The thumb needs something to push on a small flat latch.

- The latch is a 1.2 mm steel plate with a 1.6 mm hole, countersunk at 90° to 2.5 mm on its underside.
- That underside slides on a flat steel wall, so nothing may project from it.
- On the upper side, the edge of a neighbouring cheek comes within 2.5 mm of the hole's axis. The cheek stands 0.4 mm above the plate.
- Moving the latch takes less than 1 N at this point.
- The part must stay fixed for the tool's life, be smooth to the skin and bear damp hands.
- Yearly number: 200,000.

With under 1 N to pass on, feel and clearance decide the shape. The head is a dome 3.3 mm across and 1.4 mm high. Its 1.65 mm radius stays about 0.8 mm clear of the cheek's edge, and it rises 1 mm above the cheek, so the thumb can find it.

A 1.5 mm shank fills the plate's 1.2 mm thickness. Its end is spread into the countersink as a cone 2.5 mm across and 0.5 mm high, which locks the pin and finishes flush with the sliding face.

It is cold headed from C10C wire and nickel plated. The steel is soft enough to spread in so thin a plate, and heading forms the dome with no cutting. The head is small for a thumb; a larger one would soon foul the cheek.

The part in OpenSCAD (millimetres):

```openscad
// Knob.

$fn = 96;

LATCH_SHEET = 1.2;
HEAD_EDGE = 0.4;
KNOB_HEAD = [3.3, 1.4];
KNOB_D = 1.5;
KNOB_SHANK = [KNOB_D, LATCH_SHEET];
KNOB_SINK_D = 2.5;  // its tail is spread flush under the latch

DOME_STEPS = 24;

// Half section of a rivet: a domed head on z = 0, and the shank below it.
module rivet_profile(head, shank) {
    radius = head[0] / 2;
    height = head[1];
    rise = height - HEAD_EDGE;
    dome = (radius^2 + rise^2) / (2 * rise);
    angle = asin(radius / dome);
    polygon([
        for (i = [0:DOME_STEPS])
            let (a = angle * i / DOME_STEPS)
            [dome * sin(a), height - dome * (1 - cos(a))],
        [radius, 0],
        [shank[0] / 2, 0],
        [shank[0] / 2, -shank[1]],
        [0, -shank[1]]
    ]);
}

// Half section of the spread tail, a 45 degree cone.
module sink_profile() {
    translate([0, -LATCH_SHEET])
        polygon([
            [0, 0],
            [KNOB_SINK_D / 2, 0],
            [KNOB_D / 2, (KNOB_SINK_D - KNOB_D) / 2],
            [0, (KNOB_SINK_D - KNOB_D) / 2]
        ]);
}

rotate_extrude()
    union() {
        rivet_profile(KNOB_HEAD, KNOB_SHANK);
        sink_profile();
    }
```
